A drone's air pressure sensor, about 1 mm high and under 3 mm across, hangs beneath a circuit board whose underside is 2.3 mm above a flat plastic floor. Gusts from the propellers upset its reading, so it needs a cover that air passes slowly, and that presses on it only lightly. The flat floor under the sensor ends 2.9 mm behind the sensor's middle. The part is placed by hand before the board is closed in, 100,000 times a year.

Open-cell foam lets the slow changes of pressure through and damps the gusts. The gap between sensor and floor is about 1.3 mm. A pad 2 mm thick is squeezed there by a third, which closes it round the sensor without pushing hard on the solder.

I make it 5 mm square. That leaves at least 1 mm round a 3 mm sensor, enough for a pad placed by hand, and it still ends 0.4 mm before the flat floor does. The pad is die cut from self-adhesive sheet and sticks to the floor. Corners of 1 mm radius are less likely to lift than sharp ones.

CAD program (CadQuery, mm):

```python
"""Barometer foam."""

import cadquery as cq

FOAM_W = 5
FOAM_T = 2
PAD_R = 1

result = (
    cq.Workplane("XY")
    .rect(FOAM_W, FOAM_W)
    .extrude(FOAM_T)
    .edges("|Z")
    .fillet(PAD_R)
)
```
